Cross frame between the avionics bay and the cargo bay of a cargo drone. One per aircraft, 200 a year.
- Datum: y from the centreline, z from the ground. The frame's front face is at x = 348.
- Deck: underside at z = 331, inner sides at y = ±224 with 12 mm corners. Side panels: inner faces at ±225.5.
- Floor: 3 mm, from z = 224, passes underneath.
- Longerons at each side: 6 x 6 at the bottom corner; 3 wide from z = 305 to 313.
- Bay walls, 2 mm, cross it at y = ±150. Deck stringers, 2 x 8, cross the top at ±50.
- The nose gear's two cheeks, 3 mm, end on it at y = ±35. In the hardest landing they push down with about 75 N together.
- Three 5.5 mm motor leads pass at y = −180 to −200, near z = 245; servo leads at +170 to +180, near z = 262; the satellite receiver's 2 mm lead at +196, near z = 272.

The landing load here is small, 75 N, because the frame ahead takes most of it. Light weight and quick assembly decide the shape. It is laser-cut from 3 mm birch plywood, with every neighbour's slot in the same cut.

Walls and frame cross by half-laps: slots 2.2 mm wide run from z = 278 up to the top edge, so the frame goes up into the walls from below. The cheeks' tabs enter two slots each, 20 mm high, well apart in height so that the joint resists tipping.

Five windows lighten it: one between the cheeks, and two on each side. The outer ones, from |y| = 163 to 210, are also the cable channels. Rims of 8 to 9 mm remain above and below, and the windows' corners have a 7 mm radius, as plywood splits from sharp ones.

Underneath, the frame is relieved by 3 mm for the floor except at two tabs, from |y| = 60 to 80, which drop into the floor and locate it.

The model, in CadQuery:

```python
"""Front bay frame. y and z are the aircraft's; the front face lies on x = 0 here, which is x = 348 in the aircraft."""

import math
import cadquery as cq

PLY = 3
THIN_PLY = 2
SKIN_PLY = 1.5
DECK_WALL = 3
FOAM_SKIN = 3
PLAY = 0.1  # on each side of a tab, sleeve or insert, for the glue
HALF_WIDTH, EDGE_R, SKIRT = 227, 15, 21
INSIDE, DECK_INSIDE = HALF_WIDTH - SKIN_PLY, HALF_WIDTH - PLY
NOSE_Z = 263
NOSE_R = 16
CROWN = [(NOSE_R, 90, 38), (130, 38, 18), (500, 18, 9), (1550, 9, 2), (1650, 2, -4.5), (6000, -4.5, -8.5)]  # radius, slope from, slope to
BELLY_Z = 221
FLOOR_Z = BELLY_Z + FOAM_SKIN
FRAME_X = 348  # front face
WALL_Y = 150
CHEEK_Y = 35
STRINGER_Y = 50
WALL_T = THIN_PLY  # bay walls, pack ribs, pylon webs and deck stringers
LONGERON = 6
RAIL_DEPTH = 8
RIM, BEAM_RIM, WINDOW_R, TAB = 9, 11, 7, 20
CHEEK_TAB_Z = [245, 290]
CHANNEL_Y = (163, 210)
BAY_WINDOW_Y = (57, 134)
FLOOR_TAB_Y = 60
SIDES = (-1, 1)


def rect(y0, y1, z0, z1, r=0):
    """A piece of the ply's thickness, with its corners rounded to r."""
    piece = (
        cq.Workplane("YZ")
        .center((y0 + y1) / 2, (z0 + z1) / 2)
        .rect(abs(y1 - y0), abs(z1 - z0))
        .extrude(PLY)
    )
    return piece.edges("|X").fillet(r) if r else piece


def slot(y0, y1, z0, z1):
    """The opening for a tab of that size."""
    return rect(min(y0, y1) - PLAY, max(y0, y1) + PLAY, z0 - PLAY, z1 + PLAY)


def crown(inset):
    """Centre, radius and end of each arc of the deck's profile, so far under its surface."""
    normal = lambda a: cq.Vector(-math.sin(math.radians(a)), math.cos(math.radians(a)))
    point, arcs = cq.Vector(0, NOSE_Z), []
    for r, start, end in CROWN:
        centre = point - normal(start) * r
        point = centre + normal(end) * r
        if r > inset:
            arcs.append((centre, r - inset, centre + normal(end) * (r - inset)))
    return arcs


def deck_z(x, inset=DECK_WALL):
    centre, r, _ = next(arc for arc in crown(inset) if x <= arc[2].x)
    return centre.y + math.sqrt(r * r - (x - centre.x) ** 2)


# Bottom, half-lap and top of the frame
bottom = FLOOR_Z
top = min(deck_z(FRAME_X), deck_z(FRAME_X + PLY))
lap = round((bottom + top) / 2)
rail = [deck_z(FRAME_X + end, inset) for inset in (SKIRT, SKIRT + RAIL_DEPTH) for end in (0, PLY)]

frame = (
    rect(-DECK_INSIDE, DECK_INSIDE, bottom, top)
    .edges("|X and >Z")
    .fillet(EDGE_R - PLY + 0.5)
    .union(rect(-INSIDE, INSIDE, bottom, min(rail)))
)

# Notches for the longerons and stringers, half-laps for the bay walls, and cable windows
for side in SIDES:
    frame = (
        frame
        .cut(slot(side * (WALL_Y - WALL_T / 2), side * (WALL_Y + WALL_T / 2), lap, top))
        .cut(slot(side * (INSIDE - PLY), side * INSIDE, min(rail), max(rail)))
        .cut(rect(side * (INSIDE - LONGERON), side * INSIDE, bottom, bottom + LONGERON))
        .cut(slot(side * (STRINGER_Y - WALL_T / 2), side * (STRINGER_Y + WALL_T / 2), top - RAIL_DEPTH, top))
    )
    for y0, y1 in [BAY_WINDOW_Y, CHANNEL_Y]:
        frame = frame.cut(rect(side * y0, side * y1, bottom + BEAM_RIM, top - RIM, WINDOW_R))
    for z in CHEEK_TAB_Z:
        frame = frame.cut(slot(side * (CHEEK_Y - PLY / 2), side * (CHEEK_Y + PLY / 2), z, z + TAB))

frame = frame.cut(rect(RIM - CHEEK_Y, CHEEK_Y - RIM, FLOOR_Z + PLY + RIM, top - RIM, WINDOW_R))

# The floor passes under the frame, located by two tabs.
half = INSIDE - LONGERON
for y0, y1 in [(-half, -FLOOR_TAB_Y - TAB), (-FLOOR_TAB_Y, FLOOR_TAB_Y), (FLOOR_TAB_Y + TAB, half)]:
    frame = frame.cut(rect(y0, y1, FLOOR_Z, FLOOR_Z + PLY))

result = frame
```
